Crews lift the lid of an outdoor robot's hull to reach the battery, and it must be watertight to IP67 each time it goes back. Design the seal between lid and hull. Sizes are in mm from the lid's centre.

- Lid: flat, 336 × 520, corner radius 8.
- Hull rim: flat but welded, so slightly uneven, round an opening of 284 × 468.
- Screws: twelve M4, at x ±156 with y ±65 and ±195, and at x ±77 with y ±248. They go into blind nuts in the rim, closed at the bottom, so no water passes along the threads into the hull.
- A steel shim, 8 across and 3 high, surrounds each screw and sets the gap.
- The seal should hold the loose shims while the lid is being fitted.
- -20 to 60 °C, rain, mud and brief immersion.
- 300 a year.

A welded rim calls for a soft seal, so this is closed-cell EPDM foam, 5 mm thick. The shims stop it at 3 mm, a squeeze of 40 %, whatever the screw torque.

It is die-cut as one closed frame, because a joint at a corner would be a leak path. The outside is 333 × 517 mm, 1.5 mm inside the lid's edge all round. The inside is 288 × 472 mm, 2 mm back from the opening, so foam doesn't hang into it. That leaves a band 22.5 mm wide.

The twelve holes are 7.6 mm, 0.4 mm under the shim size, so the foam grips the shims. Between each hole and the opening there remain 8.2 mm of unbroken foam, which keeps water that creeps in round a screw out of the hull. Immersion is still to be tested.

The model, in build123d:

```python
"""Deck gasket."""

from build123d import *

HULL_HALF = 172
FLANGE_W = 30
HULL_TOP_HALF = 264
DECK_W = 336
DECK_L = 520
DECK_R = 8
GASKET_T = 5
SHIM_D = 8
DECK_SIDE_HOLES = [(s * 156, y) for s in (1, -1) for y in (-195, -65, 65, 195)]
DECK_END_HOLES = [(x, y) for y in (-248, 248) for x in (-77, 77)]

with BuildPart() as gasket:
    with BuildSketch():
        RectangleRounded(DECK_W - 3, DECK_L - 3, DECK_R)
        RectangleRounded(2 * (HULL_HALF - FLANGE_W + 2), 2 * (HULL_TOP_HALF - FLANGE_W + 2), DECK_R, mode=Mode.SUBTRACT)
        with Locations(*DECK_SIDE_HOLES, *DECK_END_HOLES):
            Circle(SHIM_D / 2 - 0.2, mode=Mode.SUBTRACT)  # grips its shim
    extrude(amount=GASKET_T)

result = gasket.part
```
